This is the upper housing of a window cleaning robot that hangs on a pane by suction. Datum: middle of the body on the glass; x along, y across, z off the glass.

- Base: meets the shell at z = 29. Its plan has two ends of 69 mm radius centred at x = ±72, and a waist 129 mm wide.
- Base towers: tops at z = 43, at (±118, ±29), (22, 52.7) and (-16, -52.6), with 2.9 mm screws from below.
- Inside: the fan motor, 32 mm across, reaches z = 73 at the middle.
- Total height: under 88 mm.
- Openings: exhaust air on the +y flank, a spray module 37 mm long at x = 14 on the other, a 12 mm switch and an M8 power socket at the -x end.
- Safety rope, 3.5 mm, at the -x end: 850 N snatch. Two 2.9 mm screws rise from base seats at (-128.5, ±10.5), z = 27.5.
- Lamps shine out at x = 80; a 32 mm badge sits on top.
- Screwed up into the shell with 2.2 mm screws: the lamp board at (80, ±12), its top at z = 51.6, and a slotted grille behind the exhaust opening at (±54, 34), the tops of its ears at z = 59.5.
- Battery: 58 x 21 mm, centred at (-66, 46). The foam pad on it reaches z = 51.5, and the shell presses on it to hold the battery down.
- Wet, outdoor use; 60,000 a year.

At 60,000 a year a moulded ABS shell with 2 mm walls pays for its tool. The dome's crown is at 78 mm, and the badge's cone lifts the inside to 76.8 mm at the middle, which clears the fan motor by nearly 4 mm.

The skirt leans inward, so it leaves the mould freely. A tongue 2 mm deep enters the base and locates the shell everywhere but at the rope and the spray notch. The vent opening and the spray notch are shaped so that core and cavity close on each other there, which saves slides.

The rope runs through a 5 mm hole behind a bridge that uses the skirt's whole height. Deep 7 mm bosses beside it take the two base screws, and ribs carry the pull into the shell. The snatch load still needs a drop test.

The wall thickens to 3 mm round the power socket, where the lead is tugged. The badge's seat hides a 6 mm hole where the sprue is drilled out.

CAD program (FreeCAD, mm):

```python
"""Top shell."""

import math
import FreeCAD as App
import Part
from FreeCAD import Vector


def tan(degrees):
    return math.tan(math.radians(degrees))


WALL = 2
DRAFT = 1
CORE_DRAFT = 0.6
LEAD_IN = 0.4
LOBE_X, LOBE_R, WAIST = 72, 69, 64.5
WAIST_R = (LOBE_X**2 + WAIST**2 - LOBE_R**2) / (2 * (LOBE_R - WAIST))
SEAM_Z = 29
RIM = [(0, SEAM_Z), (3.2, 39.8), (4.6, 40.8), (5.5, 50), (16.7, 58), (18, 90)]  # inset and height: skirt, step, band, bevel
CROWN_Z, DOME_ALONG, DOME_ACROSS = 78, 385, 115
LEDGE_Z, GRIP_R, GRIP_FOOT, GRIP_LEAN, GRIP_BLEND = 55, 168, 33, 6, 1.1
RECESS_X, RECESS_Z, RECESS_TILT = 59, 60.3, 6
RECESS_HALF, RECESS_SPREAD, RECESS_LEAN = 17.5, 21, 30
WINDOW_FROM, WINDOW_TO, WINDOW_BULGE = 8, 42, 4.5  # along the recess floor
WINDOW_HALVES = (15, 23)
WINDOW_SUNK = 1
SWITCH_AT = 27
SWITCH_THREAD = 12
JACK_AT = 54
JACK_THREAD = 8
JACK_WALL, JACK_PAD_D = 3, 19  # thicker wall that takes a pull on the lead
BADGE_D, BADGE_Z, BADGE_FOOT_D = 32, 78.8, 41
VENT_HALF, VENT_TOP, VENT_END, VENT_CORNER, VENT_DEPTH = 47.5, 71.3, 66, 6, 4.2
SLOT_PITCH = 4.8
EYE_X, EYE_W, EYE_Z, EYE_D = -130.5, 11, 39, 5
EYE_T = 4.4
EYE_WALL = 3
EYE_RIB = 1.6
EYE_BOSS = 7
EYE_POSTS = [(-128.5, 10.5), (-128.5, -10.5)]
EYE_SEAT_Z = 27.5
TONGUE_Z, TONGUE_INSET, SPRUE_HOLE = 27, 1.15, 6
SHELL_POSTS = [(sx * 118, sy * 29) for sx in (1, -1) for sy in (1, -1)] + [(22, 52.7), (-16, -52.6)]
TOWER_Z = 43
GRILLE_POSTS = [(54, 34), (-54, 34)]
GRILLE_EAR_Z = 58
GRILLE_T = 1.5
GRILLE_RIBS = (-5 * SLOT_PITCH, 0, 5 * SLOT_PITCH)  # behind three of its bars
SILL_R = GRIP_R - 0.3
GRILLE_BACK = GRIP_R + VENT_DEPTH + GRILLE_T
BIG_PILOT = 2.3
BIG_BOSS = 6
SMALL_PILOT = 1.75
SMALL_BOSS = 4.8
SPRAY_X, SPRAY_HALF, SPRAY_Y, SPRAY_GAP, SPRAY_CORNER, SPRAY_LEAN = 14, 18.5, -40.4, 0.4, 4.6, 3  # on the far flank
BATTERY, BATTERY_SIZE, BATTERY_PAD_T = (-66, 46, 18.5), (58, 21, 30), 3
BOARD_T = 1.6
LAMP_HOLES = [(-12, 0), (12, 0)]
TOP_LAMP = App.Placement(Vector(80, 0, 50), App.Rotation(Vector(0, 0, 1), -90))
ENDS = [App.Placement(Vector(0, 0, 0), App.Rotation(Vector(0, 0, 1), angle)) for angle in (0, 180)]  # window end, socket end
RECESSES = [end * App.Placement(Vector(RECESS_X, 0, RECESS_Z), App.Rotation(Vector(0, 1, 0), RECESS_TILT)) for end in ENDS]


def placed(frames, points):
    """The plan positions of points given in each of the frames."""
    spots = [frame.multVec(Vector(x, y, 0)) for frame in frames for x, y in points]
    return [(p.x, p.y) for p in spots]


def prism(outline, z0, z1, draft=DRAFT):
    """An outline extruded from z0 to z1; it narrows toward z1 by the draft."""
    corners, radius = outline
    shrink = abs(z1 - z0) * tan(draft)
    end_radius = radius - shrink if radius else 0
    return Part.makeLoft([plan(corners, radius, 0, z0), plan(corners, end_radius, -shrink, z1)], True, True)


def posts(places, z0, z1, d, draft=DRAFT):
    """Round posts from z0 to z1, d across at z1 and wider toward z0 by the draft."""
    height = abs(z1 - z0)
    radii = (d / 2 + height * tan(draft), d / 2)
    if z1 < z0:
        radii = radii[::-1]
    feet = [Vector(x, y, min(z0, z1)) for x, y in places]
    if draft:
        return [Part.makeCone(radii[0], radii[1], height, foot) for foot in feet]
    return [Part.makeCylinder(d / 2, height, foot) for foot in feet]


def bores(places, z0, z1, d, lead_in=LEAD_IN):
    """Plain holes from their mouth at z0 to z1, with a lead-in."""
    holes = posts(places, z0, z1, d, 0)
    if lead_in:
        holes += posts(places, z0, z0 + math.copysign(lead_in, z1 - z0), d, 45)
    return holes


def pilots(places, z0, z1, d):
    """Cored holes for thread-forming screws, d across at half their depth."""
    holes = posts(places, z0, z1, d - abs(z1 - z0) * tan(CORE_DRAFT), CORE_DRAFT)
    return holes + posts(places, z0, z0 + math.copysign(LEAD_IN, z1 - z0), d, 45)


def turned(profile, angle=360):
    """A section of (radius, height) corners revolved about Z."""
    points = [Vector(r, 0, z) for r, z in profile]
    return Part.Face(Part.makePolygon(points + points[:1])).revolve(Vector(0, 0, 0), Vector(0, 0, 1), angle)


def plan(corners, radius=0, grow=0, z=0):
    """A polygon with round corners, grown or shrunk all round; its corners run counterclockwise."""
    points = [Vector(x, y, z) for x, y in corners]
    runs = [(b - a).normalize() for a, b in zip(points, points[1:] + points[:1])]
    sharp, rounds = [], []
    for point, before, after in zip(points, runs[-1:] + runs[:-1], runs):
        mitre = Vector(before.y + after.y, -before.x - after.x, 0) * (1 / (1 + before.dot(after)))
        centre = point + mitre * (grow - radius)
        sharp.append(point + mitre * grow)
        rounds.append((
            centre + Vector(before.y, -before.x, 0) * radius,
            centre + mitre * (radius / mitre.Length),
            centre + Vector(after.y, -after.x, 0) * radius,
        ))
    if not radius:
        return Part.makePolygon(sharp + sharp[:1])
    edges = []
    for (start, middle, end), following in zip(rounds, rounds[1:] + rounds[:1]):
        edges.append(Part.Arc(start, middle, end).toShape())
        edges.append(Part.LineSegment(end, following[0]).toShape())
    return Part.Wire(edges)


def blended(corners, reach):
    """A polygon of (radius, height) corners whose second corner is eased by a conic blend that starts reach before it."""
    before, corner, after, *others = [Vector(r, 0, z) for r, z in corners]
    start, end = [corner + (p - corner).normalize() * reach for p in (before, after)]
    blend = Part.BezierCurve()
    blend.setPoles([start, corner, end])
    return Part.Face(Part.Wire([blend.toShape()] + Part.makePolygon([end, after, *others, before, start]).Edges))


def arc_corner(start, end, hub, radius):
    """The centre of a round corner between a line and an arc about hub, and the directions to the line and the arc.

    The corner lies to the right of the line, which ends on the arc.
    """
    run = (end - start).normalize()
    out = Vector(-run.y, run.x, 0)
    base = start - out * radius - hub
    reach = (end - hub).Length - radius
    along = math.sqrt(base.dot(run) ** 2 - base.dot(base) + reach**2) - base.dot(run)
    arm = base + run * along
    return hub + arm, out, arm * (1 / arm.Length)


def oblong(x, y, length, width, radius=0):
    """The corners of a rectangle about (x, y), and their radius."""
    a, b = length / 2, width / 2
    return [(x - a, y - b), (x + a, y - b), (x + a, y + b), (x - a, y + b)], radius


def web(start, end, thickness):
    """The outline of a straight rib between two points."""
    (x0, y0), (x1, y1) = start, end
    length = math.hypot(x1 - x0, y1 - y0)
    dx, dy = -(y1 - y0) / length * thickness / 2, (x1 - x0) / length * thickness / 2
    return [(x0 - dx, y0 - dy), (x1 - dx, y1 - dy), (x1 + dx, y1 + dy), (x0 + dx, y0 + dy)], 0


def gusset(corners, y, thickness, upward):
    """A rib of (x, height) corners along the body; it thins toward its free edge, up or down, to that thickness."""
    xs, zs = zip(*corners)
    root, tip = (min(zs), max(zs)) if upward else (max(zs), min(zs))
    points = [Vector(x, y - thickness, z) for x, z in corners]
    rib = Part.Face(Part.makePolygon(points + points[:1])).extrude(Vector(0, 2 * thickness, 0))
    outline = oblong((min(xs) + max(xs)) / 2, y, max(xs) - min(xs) + 2, thickness + 2 * abs(tip - root) * tan(CORE_DRAFT))
    return rib.common(prism(outline, root, tip, CORE_DRAFT))


def waisted(inset, z):
    """The body's plan: two round ends joined by a slight waist."""
    share = (LOBE_R - inset) / (LOBE_R + WAIST_R)
    x, y, tip = LOBE_X * (1 - share), (WAIST + WAIST_R) * share, LOBE_X + LOBE_R - inset
    edges = []
    for s in (1, -1):
        edges.append(Part.Arc(Vector(s * x, -s * y, z), Vector(s * tip, 0, z), Vector(s * x, s * y, z)).toShape())
        edges.append(Part.Arc(Vector(s * x, s * y, z), Vector(0, s * (WAIST - inset), z), Vector(-s * x, s * y, z)).toShape())
    return Part.Wire(edges)


def flank(rows):
    """The waisted plan lofted through rows of (inset, height)."""
    return Part.makeLoft([waisted(inset, z) for inset, z in rows], True, True)


def rim_rows(depth):
    """The rim's rows on a surface that lies depth under the skin."""
    leans = [math.atan2(d1 - d0, z1 - z0) for (d0, z0), (d1, z1) in zip(RIM, RIM[1:])]
    rows = [(depth / math.cos(leans[0]), SEAM_Z)]
    for (inset, z), a, b in zip(RIM[1:], leans, leans[1:] + leans[-1:]):
        mitre = depth / math.cos((b - a) / 2)
        rows.append((inset + mitre * math.cos((a + b) / 2), z - mitre * math.sin((a + b) / 2)))
    return rows


def grip_hollow(depth):
    """The hollow along the slotted flank, taken depth further in."""
    foot, floor, rise = GRIP_R + depth * (1 - tan(GRIP_LEAN)), LEDGE_Z - depth, 35
    section = blended([(0, floor), (foot, floor), (foot + rise * tan(GRIP_LEAN), floor + rise), (0, floor + rise)], GRIP_BLEND + depth)
    hollow = section.revolve(Vector(0, 0, 0), Vector(0, 0, 1), 360)
    return hollow.translated(Vector(0, GRIP_FOOT + GRIP_R, 0))


def end_recess(depth):
    """The wedge-shaped recess at each end, in the frame of its floor."""
    length, rise = 90, 25
    wide = RECESS_HALF + length * tan(RECESS_SPREAD)
    corners = [(0, RECESS_HALF), (0, -RECESS_HALF), (length, -wide), (length, wide)]
    low = depth * tan((90 - RECESS_LEAN) / 2)
    rows = ((low, 0), (low + rise * tan(RECESS_LEAN), rise))
    return Part.makeLoft([plan(corners, 5 + grow, grow, z - depth) for grow, z in rows], True, True)


def eye_slot(grow):
    return oblong(EYE_X - 10, 0, 20 + EYE_W + 2 * grow, EYE_W + 2 * grow, EYE_W / 2 + grow - 0.5)


def skin(depth=0):
    """The solid under the shell's skin, or under a surface depth below it."""
    body = flank(rim_rows(depth))
    # Dome
    radius, centre_z = DOME_ACROSS - depth, CROWN_Z - DOME_ACROSS
    half = radius * math.cos(math.radians(45))
    right, left = Vector(0, half, centre_z + half), Vector(0, -half, centre_z + half)
    arc = Part.Arc(right, Vector(0, 0, centre_z + radius), left).toShape()
    section = Part.Wire([arc] + Part.makePolygon([left, Vector(0, -half, -40), Vector(0, half, -40), right]).Edges)
    sections = [section.rotated(Vector(0, 0, CROWN_Z - DOME_ALONG), Vector(0, 1, 0), angle) for angle in range(-30, 31, 10)]
    body = body.common(Part.makeLoft(sections, True, False, False, 8))
    # Grip hollows and end recesses
    body = body.cut([grip_hollow(depth).transformed(end.toMatrix()) for end in ENDS])
    body = body.cut([end_recess(depth).transformed(recess.toMatrix()) for recess in RECESSES])
    # Cone under the badge
    cone = turned([(0, 70), (BADGE_FOOT_D / 2 - depth, 70), (BADGE_FOOT_D / 2 - depth, 75.5 - depth), (BADGE_D / 2 + 1 - depth, BADGE_Z + 1.2 - 1.6 * depth), (0, BADGE_Z + 1.2 - 1.6 * depth)])
    return body.fuse(cone).removeSplitter()


def window_outline(grow, z):
    narrow, wide = WINDOW_HALVES
    bulge_r = (wide**2 + WINDOW_BULGE**2) / (2 * WINDOW_BULGE)
    hub = Vector(WINDOW_TO + WINDOW_BULGE - bulge_r, 0, 0)
    far, out, tip = arc_corner(Vector(WINDOW_FROM, narrow, 0), Vector(WINDOW_TO, wide, 0), hub, 2)
    near = Vector(WINDOW_FROM + 2, far.y + (far.x - WINDOW_FROM - 2) * out.x / out.y, 0)
    back = Vector(-1, 0, 0)
    r = 2 + grow
    a = [far + tip * r, far + (tip + out).normalize() * r, far + out * r]
    b = [near + out * r, near + (out + back).normalize() * r, near + back * r]
    c = [Vector(p.x, -p.y, 0) for p in reversed(b)]
    d = [Vector(p.x, -p.y, 0) for p in reversed(a)]
    outline = Part.Wire([
        Part.Arc(d[2], Vector(WINDOW_TO + WINDOW_BULGE + grow, 0, 0), a[0]).toShape(),
        Part.Arc(*a).toShape(),
        Part.LineSegment(a[2], b[0]).toShape(),
        Part.Arc(*b).toShape(),
        Part.LineSegment(b[2], c[0]).toShape(),
        Part.Arc(*c).toShape(),
        Part.LineSegment(c[2], d[0]).toShape(),
        Part.Arc(*d).toShape(),
    ])
    return outline.translated(Vector(0, 0, z))


def vent_opening():
    """The opening in the grip wall, where the core shuts off against the wall's lean and that of its ends."""
    top, foot = VENT_HALF - 0.4, VENT_HALF + 0.5
    bulge = VENT_TOP - VENT_END
    hub = Vector(0, VENT_TOP - (top**2 + bulge**2) / (2 * bulge), 0)
    centre, out, tip = arc_corner(Vector(-foot, LEDGE_Z - 4, 0), Vector(-top, VENT_END, 0), hub, VENT_CORNER)
    corner = [centre + way * VENT_CORNER for way in (out, (out + tip).normalize(), tip)]
    left = [Vector(p.x, 0, p.y) for p in corner]
    right = [Vector(-p.x, 0, p.y) for p in reversed(corner)]
    edges = [
        Part.Arc(*left).toShape(),
        Part.Arc(left[2], Vector(0, 0, VENT_TOP), right[0]).toShape(),
        Part.Arc(*right).toShape(),
    ]
    edges += Part.makePolygon([right[2], Vector(foot, 0, LEDGE_Z - 4), Vector(-foot, 0, LEDGE_Z - 4), left[0]]).Edges
    opening = Part.Face(Part.Wire(edges)).extrude(Vector(0, 50, 0))
    return opening.common(about_grip([(SILL_R - 5 * tan(GRIP_LEAN), LEDGE_Z - 5), (SILL_R + 5, LEDGE_Z - 5), (SILL_R + 5, LEDGE_Z + 20), (SILL_R + 20 * tan(GRIP_LEAN), LEDGE_Z + 20)]))


def about_grip(profile):
    """A section of (radius, height) corners swung along the grip wall."""
    frame = App.Placement(Vector(0, GRIP_FOOT + GRIP_R, 0), App.Rotation(Vector(0, 0, 1), -115))
    return turned(profile, 50).transformed(frame.toMatrix())


def spray_block(grow):
    """The spray module's room in the flank; its sides lean, and close in toward the nozzle."""
    left, right, back, front = SPRAY_X - SPRAY_HALF, SPRAY_X + SPRAY_HALF, SPRAY_Y - SPRAY_GAP, -70
    inward = (back - front) * tan(SPRAY_LEAN)
    corners = [(left, back), (left + inward, front), (right - inward, front), (right, back)]
    sections = []
    for z in (TONGUE_Z - 1, LEDGE_Z + 0.3):
        spread = grow + (LEDGE_Z - z) * tan(SPRAY_LEAN)
        sections.append(plan(corners, SPRAY_CORNER + spread, spread, z))
    return Part.makeLoft(sections, True, True)


def rope_way():
    return oblong(EYE_X - 9, 0, 10, 6)


def shell_fittings():
    """Bosses, ribs and the rope eye's shroud, before they are trimmed to the shell."""
    parts = posts(SHELL_POSTS, 60, TOWER_Z, BIG_BOSS - 0.4)
    parts += posts(GRILLE_POSTS, 72, GRILLE_EAR_Z + GRILLE_T, SMALL_BOSS)
    parts += posts(placed([TOP_LAMP], LAMP_HOLES), 62, TOP_LAMP.Base.z + BOARD_T, SMALL_BOSS)
    for dx in (-12, 12):
        parts.append(prism(oblong(BATTERY[0] + dx, BATTERY[1], 1.5, 14), 70, BATTERY[2] + BATTERY_SIZE[2] + BATTERY_PAD_T - 1, 0.5))
    for x in GRILLE_RIBS:
        back = GRIP_FOOT + GRIP_R - math.sqrt(GRILLE_BACK**2 - x**2) - 0.2
        sections = []
        for z, t, depth, lean in ((LEDGE_Z + 2, 1, 2.5, 0.2), (76, 1.35, 9, 0)):
            corners, radius = oblong(x, back - depth / 2 - lean, t, depth)
            sections.append(plan(corners, radius, 0, z))
        parts.append(Part.makeLoft(sections, True, True))
    pad = posts([(JACK_AT, 0)], 0.5 - WALL, -JACK_WALL, JACK_PAD_D, 30)[0]
    parts.append(pad.transformed(RECESSES[1].toMatrix()))
    parts.append(prism(eye_slot(EYE_WALL), 60, SEAM_Z, 0.5))
    fittings = parts[0].multiFuse(parts[1:])
    sections = []
    for length, width, z in ((11.4, 10.4, SEAM_Z), (9.4, 10, EYE_Z - EYE_T)):
        corners, radius = oblong(EYE_X + 5.8 - length / 2, 0, length, width, 3)
        sections.append(plan(corners, radius, 0, z))
    fittings = fittings.cut(Part.makeLoft(sections, True, True))
    parts = posts(EYE_POSTS, 60, SEAM_Z, EYE_BOSS, 0.5)
    for x, y in EYE_POSTS:
        parts.append(prism(web((x, y), (x - 11.5, 1.3 * y), EYE_RIB + 0.6), 60, SEAM_Z, 0.5))
        parts.append(gusset([(x, SEAM_Z), (x + 5, SEAM_Z), (x + 20.5, 47.5), (x + 34.5, 53.5), (x + 34.5, 60), (x, 60)], y, EYE_RIB, False))
    return fittings.multiFuse(parts).removeSplitter()


sprue_hole = True

shell = skin()
# Tongue that enters the base
shell = shell.fuse(flank([(TONGUE_INSET + 0.05, TONGUE_Z), (TONGUE_INSET, SEAM_Z)])).removeSplitter()
shell = shell.cut(flank([(rim_rows(WALL)[0][0] - 0.05, TONGUE_Z), rim_rows(WALL)[0]]))
shell = shell.cut(skin(WALL))
shell = shell.fuse(shell_fittings().common(skin(WALL / 2))).removeSplitter()
shell = shell.cut(pilots(SHELL_POSTS, TOWER_Z, TOWER_Z + 9.6, BIG_PILOT))
shell = shell.cut(pilots(GRILLE_POSTS, GRILLE_EAR_Z + GRILLE_T, GRILLE_EAR_Z + 8.5, SMALL_PILOT))
shell = shell.cut(pilots(placed([TOP_LAMP], LAMP_HOLES), TOP_LAMP.Base.z + BOARD_T, 62, SMALL_PILOT))
# Rope eye
shell = shell.cut(prism(eye_slot(0.5), 60, EYE_Z, 1.5))
shell = shell.cut(bores([(EYE_X, 0)], EYE_Z, EYE_Z - EYE_T, EYE_D, 0.6))
shell = shell.cut(bores([(EYE_X, 0)], EYE_Z - EYE_T, EYE_Z, EYE_D, 0.6))
shell = shell.fuse(posts(EYE_POSTS, SEAM_Z, EYE_SEAT_Z, EYE_BOSS, 0)).removeSplitter()
shell = shell.cut(pilots(EYE_POSTS, EYE_SEAT_Z, 49.5, BIG_PILOT - 0.1))
shell = shell.cut(prism(rope_way(), TONGUE_Z, SEAM_Z, 5))
# Seats of badge and window, and the lamps' opening
shell = shell.cut(posts([(0, 0)], BADGE_Z + 2, BADGE_Z, BADGE_D + 0.2, 2))
window_seat = Part.makeLoft([window_outline(0.15, -WINDOW_SUNK), window_outline(0.15 + (WINDOW_SUNK + 0.5) * tan(10), 0.5)], True, True)
shell = shell.cut(window_seat.transformed(RECESSES[0].toMatrix()))
shell = shell.cut(prism(oblong(TOP_LAMP.Base.x + 1, 0, 16, 17, 3), 54, 62, 0))
if sprue_hole:
    shell = shell.cut(bores([(0, 0)], BADGE_Z, BADGE_Z - WALL, SPRUE_HOLE, 0))
# Panel holes for a 12 mm button and an M8 socket
for along, d in ((SWITCH_AT, SWITCH_THREAD), (JACK_AT, JACK_THREAD)):
    centre = RECESSES[1].multVec(Vector(along, 0, -WALL / 2))
    shell = shell.cut(bores([(centre.x, 0)], centre.z + 3, centre.z - 3, d + 0.4, 0))
shell = shell.cut(vent_opening())
shell = shell.cut(spray_block(SPRAY_GAP))

result = shell.removeSplitter()
Part.show(result)
```
